A bevel pinion sits on the shaft of a servo motor in a robot's wrist. How deep it meshes depends on where the motor's flange stands, and casting and gears vary a little. We want a part between flange and seat that sets this distance, nominally 0.5 mm.

The flange is 130 mm square with rounded corners and has a 110 mm pilot, which passes through your part into the housing. Four M8 screws stand on a 145 mm circle, on the diagonals. The seat lies at the bottom of a round recess, 170 mm across.

The motor peaks at 45 N m. The part stays clamped for the robot's life, and must not creep or rust away, or the mesh will change. 1,500 robots a year, one in each.

Anything soft would settle under the screws and let the pinion move, so this is metal: a flat plate of stainless steel, 0.5 mm thick. Stainless needs no coating, which on so thin a part would alter the one size that matters.

The outline follows the flange, 1 mm inside it on each side: 128 mm square with 22 mm corners. Across the corners that is 163 mm, so it drops into the recess freely. The middle is cut to 111 mm, which clears the pilot and leaves the centring to the housing.

The screw holes are 9 mm, with 4.4 mm of metal at the corners. That is enough, since the plate is only squeezed. It is laser-cut flat, with no bend and no tool, so the same outline can be cut from thinner or thicker sheet when a mesh needs correcting.

The part in FreeCAD (millimetres):

```python
"""Motor shim."""

import FreeCAD as App
import Part
from FreeCAD import Vector
from math import cos, radians, sin

CLEARANCE = {3: 3.4, 4: 4.5, 5: 5.5, 6: 6.6, 8: 9, 10: 11, 12: 13.5, 16: 17.5}


def polar(r, angle, about=(0, 0)):
    return about[0] + r * cos(radians(angle)), about[1] + r * sin(radians(angle))


def ring(d, count, start=0):
    return tuple(polar(d / 2, start + k * 360 / count) for k in range(count))


# A servo motor: flange face on z = 0
flats = 130
pilot = 110
spots = ring(145, 4, 45)
size = 8

SHIM = 0.5

width = flats - 2
thickness = SHIM

plate = Part.makeBox(width, width, thickness, Vector(-width / 2, -width / 2, 0))
corners = [e for e in plate.Edges if e.BoundBox.ZLength > thickness / 2]
plate = plate.makeFillet(22, corners)

holes = [(*spot, CLEARANCE[size]) for spot in spots] + [(0, 0, pilot + 1)]
result = plate.cut([Part.makeCylinder(d / 2, thickness + 2, Vector(u, v, -1)) for u, v, d in holes])
Part.show(result)
```
